The cover closes the cell bay under a dog toy's barrel. It must open only with a tool. Datum: middle of the barrel's axis, x along it, z up.

- Skin to match: radius 41.5 mm at x 0, rising to 44.2 mm at x ±55.5.
- Bed in the shell: 58.5 × 47.1 mm, with a round-ended bay 17.5 mm wide reaching x −45.75. A ledge supports the cover 1.8 mm under the skin.
- At the +x end, two pockets 8.6 mm wide at y ±16.5 run under the shell's skin, which is 1.2 mm thick there, to x 31.5.
- Thread: M3 insert at x −36, its face at z −38.1 in a round pocket 9.2 mm across, which cuts through the ledge. The M3 × 6 screw has a 5.6 × 2.4 mm head and a 0.5 mm retaining washer between cover and insert.
- Three AA cells along x at z −28.4, y 0 and ±15.3, 14.5 mm across; 69 g in all. None may drop out of its contacts as the toy tumbles.
- 100,000 a year.

With pockets at one end and a thread at the other, the cover hooks in and takes a single screw. It is an ABS shell 1.8 mm thick that continues the barrel's curve, with 0.25 mm of gap all round.

Two tongues, 8 mm wide and 1.3 mm thick, reach to x 31 and catch 1.75 mm under the shell's skin.

The outer cells lie close to the curved cover, which keeps them in. The middle one sits further from it, so two short ribs at x ±14 rise to 0.2 mm below that cell.

At the screw, a boss 8.6 mm across carries a counterbore that seats the head at z −40. The head then ends at z −42.4, just inside the skin, where teeth can't catch it. The boss keeps 1.4 mm under the head, and the washer above it holds the screw in the cover.

The model, in FreeCAD:

```python
"""Battery door."""

import math

import FreeCAD as App
import Part
from FreeCAD import Vector

DRAFT = 0.7
WAIST_R = 41.5
END_R = 44.2
HALF_LENGTH = 55.5
CELL_Z = -28.4
BAY_HALF_L = 27.35
DOOR_L = 58
DOOR_W = 46.6
DOOR_T = 1.8
TAB_W = 17
TAB_END = -45.5
TONGUE_W, TONGUE_Y, TONGUE_END, TONGUE_T, TONGUE_SKIN = 8, 16.5, 31, 1.3, 1.2
DOOR_SCREW_X = -36
DOOR_SCREW_SEAT = -40
DOOR_BOSS_Z = -38.6

DOWN = Vector(0, 0, -1)


def post(d, start, end):
    """A round post or hole on the z axis, d across at start and widening by the draft down to end."""
    height = start - end
    far = d + 2 * height * math.tan(math.radians(DRAFT))
    return Part.makeCone(d / 2, far / 2, height, Vector(0, 0, start), DOWN)


def block(xs, ys, start, end):
    """A block, rib or pocket that spans xs and ys at start and widens by the draft toward end."""
    grow = abs(end - start) * math.tan(math.radians(DRAFT))
    (x0, x1), (y0, y1) = xs, ys
    rims = []
    for g, z in ((0, start), (grow, end)):
        rims.append(Part.makePolygon([
            Vector(x0 - g, y0 - g, z),
            Vector(x1 + g, y0 - g, z),
            Vector(x1 + g, y1 + g, z),
            Vector(x0 - g, y1 + g, z),
            Vector(x0 - g, y0 - g, z),
        ]))
    return Part.makeLoft(rims, True, True)


def both(half):
    return -half, half


def barrel_r(x):
    return WAIST_R + (END_R - WAIST_R) * (x / HALF_LENGTH) ** 2


def barrel(inset):
    """The barrel as a solid, inset from the skin."""
    end = HALF_LENGTH + 1
    edge, waist = barrel_r(end) - inset, WAIST_R - inset
    curve = Part.BezierCurve()
    curve.setPoles([Vector(-end, 0, edge), Vector(0, 0, 2 * waist - edge), Vector(end, 0, edge)])
    sides = Part.makePolygon([Vector(end, 0, edge), Vector(end, 0, 0), Vector(-end, 0, 0), Vector(-end, 0, edge)])
    profile = Part.Face(Part.Wire([curve.toShape()] + sides.Edges))
    return profile.revolve(Vector(0, 0, 0), Vector(1, 0, 0), 360)


def door_prism():
    x, y, r = DOOR_L / 2, DOOR_W / 2, 2
    t = TAB_W / 2
    k = r * (1 - math.sqrt(0.5))

    def line(a, b):
        return Part.LineSegment(Vector(*a), Vector(*b)).toShape()

    def arc(a, b, c):
        return Part.Arc(Vector(*a), Vector(*b), Vector(*c)).toShape()

    outline = Part.Wire([
        line((-x, t), (TAB_END + t, t)),
        arc((TAB_END + t, t), (TAB_END, 0), (TAB_END + t, -t)),
        line((TAB_END + t, -t), (-x, -t)),
        line((-x, -t), (-x, -y + r)),
        arc((-x, -y + r), (-x + k, -y + k), (-x + r, -y)),
        line((-x + r, -y), (x - r, -y)),
        arc((x - r, -y), (x - k, -y + k), (x, -y + r)),
        line((x, -y + r), (x, y - r)),
        arc((x, y - r), (x - k, y - k), (x - r, y)),
        line((x - r, y), (-x + r, y)),
        arc((-x + r, y), (-x + k, y - k), (-x, y - r)),
        line((-x, y - r), (-x, t)),
    ])
    return Part.Face(outline).extrude(Vector(0, 0, -50))


door = door_prism().common(barrel(0)).cut(barrel(DOOR_T))

additions = []
for y in both(TONGUE_Y):
    x = BAY_HALF_L - 1.3
    tongue = Part.makeBox(TONGUE_END - x, TONGUE_W, 15, Vector(x, y - TONGUE_W / 2, -45))
    additions.append(tongue.common(barrel(TONGUE_SKIN + 0.1)).cut(barrel(TONGUE_SKIN + 0.1 + TONGUE_T)))
# ribs that hold the middle cell in
for x in both(14):
    additions.append(block((x - 0.6, x + 0.6), both(4), CELL_Z - 7.45, -45).common(barrel(1)))
screw = Vector(DOOR_SCREW_X, 0, 0)
additions.append(post(8.6, DOOR_BOSS_Z, -45).translated(screw).common(barrel(1)))
door = door.multiFuse(additions).removeSplitter()

door = door.cut(post(6.1, DOOR_SCREW_SEAT, -45).translated(screw))
door = door.cut(Part.makeCylinder(3.2 / 2, DOOR_BOSS_Z + 1 + 45, Vector(DOOR_SCREW_X, 0, DOOR_BOSS_Z + 1), DOWN))

result = door.removeSplitter()
Part.show(result)
```
